- Lets one upward-looking camera on a robotic mower see all round, from the horizon to at least 20° above it.
- Datum: front rim of the lens barrel, on its upright axis.
- Held by a single arm from the rear, 3 mm thick and 5 mm high. The arm's underside is 34 mm above the datum, and its tip ends 3 mm short of the axis.
- A clear cover stands over it: 42 mm above the datum on the axis, 39 mm at a radius of 20 mm.
- Dry under the cover, but in full sun; vibration from mowing.
- 20,000 a year.

A convex reflector does this without moving parts. I take a bowl 40 mm across whose lower face curves at a radius of 30 mm. At the rim the face leans about 47°. A ray from the lens reaches it about 29° off the axis and leaves some 34° above the horizon. Near the middle the face looks more than 70° down, but the tip of the stalk hides all within 9.5° of the axis, so the view starts some 55° down. The asked range fits inside.

ABS takes chrome plating well. It is moulded in a polished cavity and gated at the rim, away from most of the picture. The bowl is hollow behind, with a wall of fairly even thickness, so that no thick spot sinks and bends the image. But plating coats the hollow too, and left bare it would be a concave mirror of 28 mm radius that faces the sky: it would take in up to 1 W of full sun and gather it about the boss and the arm, which could soften. So after plating the whole hollow, with the boss, is painted matt white, which scatters the light. Paint holds poorly on bare chrome, so a primer made for chrome goes under it. The reflecting face and the arm's slot are masked meanwhile: the one must stay bright, and the other keeps its width and holds the adhesive.

The arm lies in a slot just over 3 mm wide that runs from the rim to a small central boss, with 0.6 mm under it for adhesive. The slot nicks the reflecting edge only where the arm blocks the view anyway. A thin tapered stalk points down from the centre and ends 6 mm above the lens.

CAD program (CadQuery, mm):

```python
"""Mirror. Z is up. The origin is on the axis, level with the top of the rim, 38 mm above the datum; the arm comes from -X.

MIRROR_Z and the points (x, z) of ARM are places in the whole mower, where the datum is at x 281, z 276.
"""

import math
import cadquery as cq


def slope(angle):
    return math.tan(math.radians(angle))


MIRROR_D = 40
MIRROR_Z = 314
ARM = [(249, 260), (247, 271), (238, 285), (235, 297), (243, 308), (258, 312), (278, 312.5)]
ARM_THICK, ARM_WIDE = 3, 5

r = MIRROR_D / 2
bowl = (
    cq.Workplane("XZ")
    .moveTo(1.6, -12)
    .lineTo(1, -32)
    .lineTo(0, -32)
    .lineTo(0, -9.5)
    .lineTo(1.2, -9.5)
    .lineTo(1.4, 2)
    .lineTo(3.4, 2)
    .lineTo(3.6, -9.4)
    .threePointArc((11, -6.7), (r - 2.2, -1.6))  # the hollow, painted matt white after plating
    .lineTo(r - 2.1, 0)
    .lineTo(r, 0)
    .lineTo(r - 0.1, -2.6)
    .threePointArc((11, -9.2), (1.6, -12))
    .close()
    .revolve(360, (0, 0, 0), (0, 1, 0))
)

# the arm's seat
x0, x1 = -r - 2, -2.4
root, tip = 4, ARM[-1][1] - MIRROR_Z - ARM_WIDE / 2 - 0.6
grow = 0.13
tip_grow = grow - (root - tip) * slope(0.5)
seat = (
    cq.Workplane("XY", origin=((x0 + x1) / 2, 0, root))
    .rect(x1 - x0 + 2 * grow, ARM_THICK + 2 * grow)
    .workplane(offset=tip - root)
    .rect(x1 - x0 + 2 * tip_grow, ARM_THICK + 2 * tip_grow)
    .loft(ruled=True)
)

result = bowl.cut(seat)
```
